An inductive switch, 8 mm across, stands upright against the side of a gripper and must be clamped there without slipping.

The datum is the flat seat on the gripper; heights run from its lower joint line. The switch's axis is nominally 2 mm outside the seat. The inner part of the switch lies in a groove of 8.2, so it can shift 0.1 inward. Three M3 threads, 6.2 deep, are in the seat: two at 6.5 mm to one side of the axis, at heights 3 and 11, and one at 6.5 mm to the other side, at height 7.

Space is free from −1.2 to 19 in height and to 11 mm out from the seat. The switch slides in from below. Screw heads must not protrude. The clamp should not rust. 1,800 a year.

Clamping comes from making the groove slightly too shallow. Pressed home, the switch's axis lies 1.9 from the seat, but the bracket's groove is centred at 1.6. The screws therefore have 0.3 to pull up, and they squeeze the switch before the bracket touches the seat.

It is a block of 6061 aluminium, 20 wide, 16 high and 8 thick, milled and anodised. The groove is drilled as a whole hole of 8 and opens when the back is faced off, which leaves 2.4 of metal outside the switch.

Counterbores 3.3 deep hide the M3 heads. A 10 mm screw then reaches 5.3 into the gripper, inside the 6.2 of thread.

The model, in build123d:

```python
"""Sensor bracket. Lies on its back: x across, y up the gripper, z outward. y = 0 is its lower edge, 1 below the gripper's joint line."""

from build123d import *

SENSOR_R = 51
SENSOR_D = 8
SENSOR_PLAY = 0.2
SENSOR_NIP = 0.3
SEAT_R = 49
BRACKET_T = 8
BRACKET_W = 20
BRACKET_H = 16
BRACKET_CORNER = 1
BRACKET_SCREWS = ((6.5, 4), (6.5, 12), (-6.5, 8))
BRACKET_SINK_D, BRACKET_SINK, M3_CLEAR = 6, 3.3, 3.4
BRACKET_BORE = SENSOR_R - SEAT_R - SENSOR_PLAY / 2 - SENSOR_NIP  # the groove is shallow by SENSOR_NIP, so the screws squeeze the switch

with BuildPart() as bracket:
    with BuildSketch():
        RectangleRounded(BRACKET_W, BRACKET_H, BRACKET_CORNER, align=(Align.CENTER, Align.MIN))
    extrude(amount=BRACKET_T)
    with BuildSketch(Plane.XZ):
        with Locations((0, BRACKET_BORE)):
            Circle(SENSOR_D / 2)
    extrude(amount=-BRACKET_H, mode=Mode.SUBTRACT)
    with Locations([(x, y, BRACKET_T) for x, y in BRACKET_SCREWS]):
        CounterBoreHole(M3_CLEAR / 2, BRACKET_SINK_D / 2, BRACKET_SINK)

result = bracket.part
```
